An antenna post stands behind a rover's body, held by a single screw. This part ties it to the body's side so that it doesn't rock fore and aft.

- The side member and the post have flush outer faces, each 20 mm wide, with a slot for M5 nuts along the middle.
- Datum: the M5 screw in the side member. The post's M5 screw is 58 mm behind it at the same height.
- A wall panel ends 25.5 mm ahead of the datum. The part should close the gap up to it.
- The post's rear face is 68 mm behind the datum. Nothing should stand out beyond it.
- Load: 2 N m of rocking, in the plane of the faces.
- Outdoors, within reach of hands.
- Two a year.

Both faces are flush, so a flat strip does the job with no bend. It is laser-cut from 3 mm aluminium 5052-H32.

The strip is 91 mm long. It starts 25 mm ahead of the first screw, which leaves 0.5 mm to the wall panel, and ends 2 mm short of the post's rear face. Its width of 16 mm stays inside the 20 mm faces.

The two holes are 5.5 mm, 58 mm apart. The rocking load bends the strip in its own plane, where it is stiff. Across a hole the section modulus is 3 × (16³ − 5.5³) / (6 × 16) = 123 mm³, so 2 N m gives 16 MPa. That is far below yield.

The weak spot is the grip of the screws. Each end has only one, and the strip turns on it unless friction holds. Tightened to 4 N m, an M5 screw clamps with about 4 / (0.2 × 0.005) = 4000 N. With a friction coefficient of 0.15 at a mean radius of 5 mm, that holds 4000 × 0.15 × 0.005 = 3 N m, 1.5 times the load. So both screws must be tightened to 4 N m.

Corners are rounded to 2 mm because hands reach them.

The part in OpenSCAD (millimetres):

```openscad
// Post strap. x runs rearward, with the brief's datum, the screw in the side member, at x = 302; z is the thickness.

$fn = 96;

RAIL = 20;
BODY_X = 350;
POST_X = BODY_X + RAIL / 2;
STRAP_FROM = 277;
STRAP_TO = 368;
STRAP_W = 16;
STRAP_T = 3;
STRAP_SCREW = 302;
STRAP_R = 2;
CLEAR_5 = 5.5;
eps = 0.01;

module outline() {
    offset(r = STRAP_R) offset(delta = -STRAP_R)
        translate([STRAP_FROM, -STRAP_W / 2])
            square([STRAP_TO - STRAP_FROM, STRAP_W]);
}

difference() {
    linear_extrude(STRAP_T) outline();

    for (x = [STRAP_SCREW, POST_X])
        translate([x, 0, -eps])
            cylinder(d = CLEAR_5, h = STRAP_T + 2 * eps);
}
```
